Isolating transformer for the converter in a 1.4 kW telecom rectifier.
- Input: a two-switch forward stage at 105 kHz from a 390 V bus; duty must stay under 0.5, also when the bus sags to 330 V.
- Output: 54.4 V, 25 A after rectifier and choke.
- Safety insulation between the windings, to IEC 62368-1.
- Board holes of 2.3 mm, from the part's centre (x/y, mm). Primary: 23/14, 23/−14. Secondary: −23/−16, −23/−8, −23/8, −23/16.
- Room: 53 mm in x, 54 in y, 75 above the board.
- Forced air at about 50 °C; loss up to 15 W.
- Under 400 g, since it hangs sideways from an upright board.
- 20,000 a year; we don't wind cores.

Turns come first. With 26:10 the secondary sees 390 × 10 / 26 = 150 V, so 54.4 V needs a duty of 0.36. At 330 V it rises to 0.43, still under 0.5 before the diode drops.

A PQ 50/50 ferrite core has about 328 mm² of section. With 3.5 µs pulses the flux swing is 390 × 3.5 µs / (26 × 328 mm²) = 0.16 T, moderate for power ferrite at this frequency. The expected loss is 12 W.

It is bought wound. On its 51 × 50 mm base it stands 53 mm high, inside the room given, and weighs 330 g. The round coil, 42 mm across, shows at both open sides of the core, where the air reaches it.

Primary and secondary pins leave on opposite edges, 46 mm apart, which keeps the safety distance on the board easy. The 2 mm pins sit four to the secondary, so two share each end of that winding.

The part in CadQuery (millimetres):

```python
"""Transformer."""

import cadquery as cq

LEAD = 3
TRANSFORMER_PINS = [(23, 14), (23, -14), (-23, -16), (-23, -8), (-23, 8), (-23, 16)]
COIL_PIN = 2

base = cq.Workplane("XY").rect(51, 50).extrude(3)
core = cq.Workplane("XY", origin=(0, 0, 3)).rect(32, 50).extrude(50)
window = cq.Workplane("XY", origin=(0, 0, 10)).rect(32, 44).extrude(36)
coil = cq.Workplane("XY", origin=(0, 0, 10)).circle(21).extrude(36)
pins = (
    cq.Workplane("XY")
    .pushPoints(TRANSFORMER_PINS)
    .circle(COIL_PIN / 2)
    .extrude(-LEAD)
)

transformer = base.union(core).cut(window).union(coil).union(pins)

result = transformer
```
